A hoist column, 340 mm wide and 200 mm deep, stands between a foot plate and a head plate 2,209 mm apart, and needs its right side wall. Measured from the middle of the front face, the wall's outside lies at 170 mm, and a 330 mm wide back plate meets it at the rear. A 230 mm wide winch must pass through the open front, which a cover then closes with M6 screws 134 mm from the middle, at 144, 514, 999, 1,479 and 2,031 mm above the foot plate. Gate brackets welded outside pull and push with about 1.1 kN. Cables leave through two 36 mm grommet holes, 60 and 76 mm behind the front, at heights of 919 and 409 mm. Forty a year.

A flat wall would leave a floppy front edge and nowhere to screw the cover. One bend answers both: 5 mm S235 sheet is folded into a 200 mm deep wall with a 50 mm return across the front.

The return ends 120 mm from the middle, so the winch, 115 mm to each side, passes with 5 mm to spare. The cover's M6 holes sit 14 mm in from that edge, on the flat part of the return, and are tapped straight into the 5 mm sheet, five threads deep. The bend's outer radius is 11 mm.

Laser cutting makes both cable holes and the screw holes in the flat, so their positions need no jig. At 2,209 mm the piece reaches from plate to plate and is welded along the back.

The part in build123d (millimetres):

```python
"""Column gate side.

x runs to the right from the middle of the column's front face, y into the column, z up from the floor. The foot plate's top, from which the brief counts heights, lies at z = 81.
"""

import functools
import math
from build123d import *

BEAM = (150, 120, 6, 12)
BEAM_Z = 126
BEAM_FOOT = BEAM_Z - BEAM[1] / 2
COLUMN_HALF = 170
COLUMN_DEPTH = 200
COLUMN_OPENING = 120
COLUMN_WALL = 5
COLUMN_FOOT = 15
COLUMN_TOP = 2290
COLUMN_BOTTOM = BEAM_FOOT + COLUMN_FOOT
COLUMN_IN = COLUMN_HALF - COLUMN_WALL
PANEL_SCREW_X = 134
PANEL_SCREW_ZS = (225, 595, 1080, 1560, 2112)
CORD_EYE = Vector(-COLUMN_HALF, 22, 1390)
COLUMN_PORTS = {"gate": (1, 60, 1000), "latch": (1, 76, 490), "floor": (-1, 60, 150), "console": (-1, 60, 830)}
STEEL = "mild steel S235"
WHITE = "#e9e7e0 paint"
X, Y, Z = Vector(1, 0, 0), Vector(0, 1, 0), Vector(0, 0, 1)


def at(point, z=Z, x=None):
    """The place at a point with its z, and if it matters its x, along the given ways."""
    z = Vector(z).normalized()
    if x is None:
        x = Y if abs(z.X) > 0.9 else X
    x = Vector(x)
    return Location(Plane(Vector(point), x - z * x.dot(z), z))


def rounded_path(corners, closed=True):
    """Lines and arcs through corners (x, y) or (x, y, radius)."""
    points = [Vector(c[0], c[1]) for c in corners]
    edges, ends = [], []
    for k, (corner, point) in enumerate(zip(corners, points)):
        if len(corner) < 3 or not corner[2]:
            ends.append((point, point))
            continue
        back, on = (points[k - 1] - point).normalized(), (points[(k + 1) % len(points)] - point).normalized()
        half = math.acos(back.dot(on)) / 2
        reach = corner[2] / math.tan(half)
        crown = point + (back + on).normalized() * (corner[2] / math.sin(half) - corner[2])
        ends.append((point + back * reach, point + on * reach))
        edges.append(Edge.make_three_point_arc(ends[-1][0], crown, ends[-1][1]))
    for (_, start), (end, _) in zip(ends, ends[1:] + ends[:closed]):
        if (end - start).length > 1e-6:
            edges.append(Edge.make_line(start, end))
    return Wire(edges)


def outline(*corners):
    face = Face(rounded_path(corners))
    return face if face.normal_at().Z > 0 else -face


def shifted(corners, distance, closed=False):
    """Corners moved to the left of their way; their radii follow."""
    points, moved = [Vector(c[0], c[1]) for c in corners], []
    for k, (corner, point) in enumerate(zip(corners, points)):
        before, after = (point - points[k - 1]).normalized(), (points[(k + 1) % len(points)] - point).normalized()
        if not closed:
            before, after = after if k == 0 else before, before if k == len(points) - 1 else after
        point = point + Z.cross(before + after) * (distance / (1 + before.dot(after)))
        radius = corner[2] - math.copysign(1, before.cross(after).Z) * distance if len(corner) > 2 and corner[2] else 0
        moved.append((point.X, point.Y, radius))
    return moved


def strip(corners, thickness):
    """The section of a folded sheet: one face runs through the corners, the other lies to their left."""
    return outline(*corners, *reversed(shifted(corners, thickness)))


def pad(sketch, start, end, plane=Plane.XY, mode=Mode.ADD):
    """Extrudes a sketch between two heights over a plane."""
    extrude(plane.offset(start) * sketch, end - start, dir=plane.z_dir, mode=mode)


def drill(diameter, points, way, depth):
    """Holes that start at the points and run along a way."""
    with Locations(*(at(p, way) for p in points)):
        Cylinder(diameter / 2, depth, align=(Align.CENTER, Align.CENTER, Align.MIN), mode=Mode.SUBTRACT)


PIECES = {}


def listed(name, entry):
    """Enters a piece in the parts list when it is first built. Sizes passed to its function fill the braces in its name."""
    def decorate(function):
        @functools.cache
        @functools.wraps(function)
        def build(*sizes):
            shape = function(*sizes)
            shape.label = name.format(*sizes)
            PIECES[shape.label] = entry(function, sizes)
            return shape
        return build
    return decorate


def made(name, material, finish, **words):
    return listed(name, lambda function, sizes: {"folder": function.__name__.removeprefix("make_"), "material": material, "finish": finish, **words})


def column_side(side):
    with BuildPart() as p:
        pad(strip([(side * COLUMN_OPENING, 0), (side * COLUMN_HALF, 0, 11), (side * COLUMN_HALF, COLUMN_DEPTH)], side * COLUMN_WALL), COLUMN_BOTTOM, COLUMN_TOP)
        drill(6, [(side * PANEL_SCREW_X, 0, z) for z in PANEL_SCREW_ZS], Y, COLUMN_WALL)
        drill(36, [(side * COLUMN_IN, y, z) for where, y, z in COLUMN_PORTS.values() if where == side], X * side, COLUMN_WALL)
        if side < 0:
            drill(6, [CORD_EYE], X, COLUMN_WALL)
    return p.part


@made("Column gate side", STEEL, WHITE)
def make_column_gate_side():
    return column_side(1)


result = make_column_gate_side()
```
